A stacker's load wheel turns on a fixed 40 mm pin, in two 6208 ball bearings (40 × 80 × 18). Their outer rings sit against shoulders in the hub that are 34 apart. Something has to hold the inner rings at the same distance, so that side thrust doesn't squeeze them together and load the balls.

The hub's bore between the bearings is 72 and turns; the inner rings stand still. The inner rings' faces are 56 across. Side thrust can reach 7.5 kN if the loaded wheel is forced sideways. The space is shut off by the bearings' seals. Sixty a year.

Length is what matters here: it must match the 34 between the hub's shoulders, with parallel ends. A plain sleeve turned from S355 tube, parted off and faced, gives that directly.

The bore is 40.2, which slides over the pin yet keeps the sleeve central. The outside is 50. It bears on the inner rings' faces inside their 56 edge, and stays 11 clear of the turning hub.

All edges have a 0.5 chamfer, so burrs can't hold the rings off. The end faces then run from 41.2 to 49 in diameter, 553 mm², and 7.5 kN presses on them with 14 MPa. Ordinary structural steel is ample. Zinc plating keeps rust away from the bearings.

The model, in build123d:

```python
"""Bearing spacer."""

import math
from build123d import *

def sin(degrees):
    return math.sin(math.radians(degrees))


def tan(degrees):
    return math.tan(math.radians(degrees))


LOAD_W = 70
PIN_D = 40
BEARING = (40, 80, 18)  # 6208: bore, outside, width


def outline(*corners):
    """A flat face through corners (u, v) or (u, v, radius), its normal along +z."""
    edges, points = [], [Vector(*c[:2]) for c in corners]
    ends = []
    for k, (corner, p) in enumerate(zip(corners, points)):
        if len(corner) < 3:
            ends.append((p, p))
            continue
        a, b = (points[k - 1] - p).normalized(), (points[(k + 1) % len(points)] - p).normalized()
        half = a.get_angle(b) / 2
        ends.append((p + a * (corner[2] / tan(half)), p + b * (corner[2] / tan(half))))
        edges.append(Edge.make_three_point_arc(ends[-1][0], p + (a + b).normalized() * (corner[2] / sin(half) - corner[2]), ends[-1][1]))
    edges += [Edge.make_line(a[1], b[0]) for a, b in zip(ends, ends[1:] + ends[:1]) if (a[1] - b[0]).length > 1e-6]
    face = Face(Wire(edges))
    return face if face.normal_at().Z > 0 else -face


def turned(*profile, plane=Plane.XY, mode=Mode.ADD):
    """Revolves a profile of (diameter, z) or (diameter, z, radius) about the plane's normal."""
    revolve(plane * (Plane.XZ * outline(*[(c[0] / 2, *c[1:]) for c in profile])), Axis(plane.origin, plane.z_dir), mode=mode)


bore = PIN_D + 0.2
d = 50
length = LOAD_W - 2 * BEARING[2]
lead = 0.5

with BuildPart() as p:
    turned((bore + 2 * lead, 0), (d - 2 * lead, 0), (d, lead), (d, length - lead), (d - 2 * lead, length), (bore + 2 * lead, length), (bore, length - lead), (bore, lead))

result = p.part
```
